- Lets cooling air into the hollow column of a grinder, where a 4 kW motor gives off heat. One part closes an opening in each side of the column.
- The opening is 240 mm wide and 180 mm high, in a flat cast-iron face.
- Fitters reach two of the column's foot screws through it, so the part must come off.
- Room, from the opening's edges: 50 mm down to the joint at the column's foot, 27 mm to the end of the flat face at the column's rear. Upward and forward it is free.
- Coolant splashes and runs down the outside. Fingers must not get in.
- The same part should fit left and right.
- It carries no load. Two per machine make 400 a year.

Air has to enter, but running water and fingers must not. A flat sheet with pressed louvres does both. At 400 a year a standard louvre punch makes it, without a die of its own.

The sheet is DC01, 1.5 mm thick and powder coated. It measures 290 x 250 mm: 25 mm over the opening at the sides and top, and 45 mm below, which still ends 5 mm above the foot joint.

There are 21 louvres in three columns of seven, spread over the whole opening. Each leaves a gap about 4.5 mm high and 68 mm wide, so one sheet passes 21 x 306 mm² = 64 cm². A finger doesn't fit a gap of 4.5 mm. All louvres open downward, and water runs off over them.

Louvres and holes are symmetrical about the upright middle line, so one part serves both sides. Four M5 button screws near the corners let it come off for the foot screws.

The part in build123d (millimetres):

```python
"""Column vent. y points up, and z = 0 lies on the column's face; the origin is the middle of the sheet, 10 below the middle of the opening."""

import math
from typing import NamedTuple
from build123d import *

X, Y, Z = Vector(1, 0, 0), Vector(0, 1, 0), Vector(0, 0, 1)
SIDES = (-1, 1)
ADD, CUT = Mode.ADD, Mode.SUBTRACT
LOW = (Align.CENTER, Align.CENTER, Align.MIN)
CLEARANCE = {3: 3.4, 4: 4.5, 5: 5.5, 6: 6.6, 8: 9, 10: 11, 12: 13.5, 16: 17.5, 20: 22}  # ISO 273 medium
COUNTERBORE = {3: 6.5, 4: 8, 5: 10, 6: 11, 8: 15, 10: 18, 12: 20, 20: 33}  # DIN 974


def axial(at, way):
    """The place of a round piece: its z along way, its x along X (along Y if it lies along X)."""
    return Location(Plane(at, x_dir=Y if abs(way.X) > 0.5 else X, z_dir=way))


def both(size):
    return -size, size


def grid(xs, ys, zs):
    return [(x, y, z) for x in xs for y in ys for z in zs]


class Screws(NamedTuple):
    """A pattern of like screws: the heads bear at seats in frame, the shanks point along way and pass through grip."""

    standard: str
    d: int
    length: int
    grip: float
    way: Vector
    seats: list
    frame: Location = Location()

    @property
    def places(self):
        return [self.frame * axial(seat, -self.way) for seat in self.seats]


COLUMN_Y, COLUMN_Z = 990, 785
COLUMN = Pos(0, COLUMN_Y, COLUMN_Z)
THIN = 1.5
PEDESTAL_HALF = 232
LOUVRE_W, LOUVRE_H, LOUVRE_OUT, LOUVRE_PITCH = 76, 15, 6, 26
COLUMN_HALF = PEDESTAL_HALF
VENT_SIZE = (290, 250)
VENT_LOUVRES = grid((-84, 0, 84), [82 - LOUVRE_PITCH * k for k in range(7)], [THIN])
VENT_PLACES = [COLUMN * Pos(s * COLUMN_HALF, 275, 130) * Rot(90, 90 * s, 0) for s in SIDES]
VENT_SCREWS = [Screws("ISO7380", 5, 10, THIN, -Z, grid(both(135), both(113), [THIN]), place) for place in VENT_PLACES]


def outline(corners):
    """The face inside corners (u, v) or (u, v, radius)."""
    points, ends, edges = [Vector(*c[:2]) for c in corners], [], []
    for k, (point, corner) in enumerate(zip(points, corners)):
        r = corner[2] if len(corner) > 2 else 0
        back, ahead = (points[k - 1] - point).normalized(), (points[(k + 1) % len(points)] - point).normalized()
        half = math.radians(back.get_angle(ahead)) / 2
        ends.append([point + way * (r / math.tan(half)) for way in (back, ahead)])
        if r:
            edges.append(Edge.make_three_point_arc(ends[k][0], point + (back + ahead).normalized() * (r / math.sin(half) - r), ends[k][1]))
    edges += [Edge.make_line(ends[k - 1][1], ends[k][0]) for k in range(len(ends)) if (ends[k - 1][1] - ends[k][0]).length > 1e-6]
    return Face(Wire.combine(edges)[0])


def louvres(middles, t):
    """Louvres pressed up from a sheet; middles lie on its outside, and they open toward -y."""
    x, y, h = LOUVRE_W / 2, LOUVRE_H / 2, LOUVRE_OUT
    slope = Solid.extrude(Pos(-x, 0, 0) * Plane.YZ.location * outline([(-y, 0), (y, 0), (-y, h)]), X * LOUVRE_W)
    hood = slope & Solid.extrude(Pos(0, -y, 0) * Plane.XZ.location * outline([(-x, 0), (x, 0), (x - h, h), (h - x, h)]), Y * LOUVRE_H)
    for drop, mode in ((0, ADD), (t, CUT)):
        add([Pos(Vector(at) - Z * drop) * hood for at in middles], mode=mode)


def screw_holes(screws, piece, d, start, end):
    home = (screws.frame if piece is None else piece).inverse()
    with Locations(*[home * place * Pos(0, 0, -end) for place in screws.places]):
        Cylinder(d / 2, end - start, align=LOW, mode=CUT)


def clear(screws, piece=None, sunk=0):
    """Clearance holes for screws in the piece that stands at piece (the screws' own frame if left out), counterbored by sunk."""
    screw_holes(screws, piece, CLEARANCE[screws.d], 0, screws.grip)
    if sunk:
        screw_holes(screws, piece, COUNTERBORE[screws.d], -sunk, 0)


with BuildPart() as vent:
    Box(*VENT_SIZE, THIN, align=LOW)
    louvres(VENT_LOUVRES, THIN)
    clear(VENT_SCREWS[0])

result = vent.part
```
